The drive wheel of a delivery robot sits on the overhung end of a short axle. This part holds that axle's bearings in a steel cheek. Positions run along the axis from the cheek's outer face, outward positive, in mm.
- Cheek: 3 thick, hole 36.2, four M4 threads at ±20 vertically and ±16 fore and aft.
- Two 6001-2RS bearings, sealed on both sides, 28 outside and 8 wide, at -21 to -13 and -1 to 7. The axle's collar fills the space between their inner rings.
- Wheel load up to 300 N at 20. Side load both ways.
- A coupling 25 across ends at -26.
- The wheel's hub is 17 across from 7 to 12, then 28 across.
- Bearings replaceable in the depot.
- 400 a year, near damp floors.

With the load 17 mm outside the outer bearing and 20 mm between bearing centres, the outer seat takes 300 × 37/20 = 555 N. That is easy for aluminium. What matters is that both seats share one axis, so both are bored to 28 H7 in a single set-up on the lathe.

A 2 mm lip at the inner end stops the inner bearing. A circlip groove of 29.4 mm, just past the outer bearing, holds the set in, and its ring comes out with pliers when the bearings have to be changed.

The 36 mm spigot leaves 4 mm of wall and centres the part in the cheek. A 60 mm flange, 5 mm thick, takes the four M4 screws. The outer end is slimmed to 34 mm and stops at 10.5 mm, which keeps it 1.5 mm from the wheel's larger hub. Alloy 6061-T6 turns cleanly and needs no coating here.

The model, in CadQuery:

```python
"""Bearing housing."""

import cadquery as cq

SWING_Y = 120
SWING_HALF = 30
BEARING_D = 28
BEARING_W = 8
BEARING_Y = (129, 149)
HOUSING_START, HOUSING_END, HOUSING_D, HOUSING_FLANGE, HOUSING_HOLES = 127, 160.5, 36, (60, 5), (40, 32)
CIRCLIP_GROOVE = (29.4, 1.3)  # DIN 472
CLEAR = {3: 3.4, 4: 4.5, 5: 5.5, 6: 6.6, 8: 9}  # clearance holes


def housing_sections():
    """The spigot, the outer end and the bore; z counts from the robot's middle."""
    r, flange, cheek, bore = HOUSING_D / 2, HOUSING_FLANGE[0] / 2, SWING_Y + SWING_HALF, BEARING_D / 2
    return ([(r - 1, HOUSING_START), (r, HOUSING_START + 1), (r, cheek), (flange, cheek)],
            [(r - 1.5, HOUSING_END), (r - 1, HOUSING_END - 0.5), (r - 1, cheek + HOUSING_FLANGE[1]), (flange, cheek + HOUSING_FLANGE[1])],
            [(bore + 0.5, HOUSING_END), (bore, HOUSING_END - 0.5), (bore, BEARING_Y[0]), (bore - 2, BEARING_Y[0]), (bore - 2, HOUSING_START)])


spigot, end, bore = housing_sections()
part = cq.Workplane("XZ").polyline(spigot + end[::-1] + bore).close().revolve(360, (0, 0, 0), (0, 1, 0))

groove = (
    cq.Workplane("XY")
    .workplane(offset=BEARING_Y[1] + BEARING_W)
    .circle(CIRCLIP_GROOVE[0] / 2)
    .extrude(CIRCLIP_GROOVE[1])
)
screws = (
    cq.Workplane("XY")
    .workplane(offset=SWING_Y + SWING_HALF)
    .rarray(*HOUSING_HOLES, 2, 2)
    .circle(CLEAR[4] / 2)
    .extrude(12 / 2, both=True)
)

result = part.cut(groove).cut(screws)
```
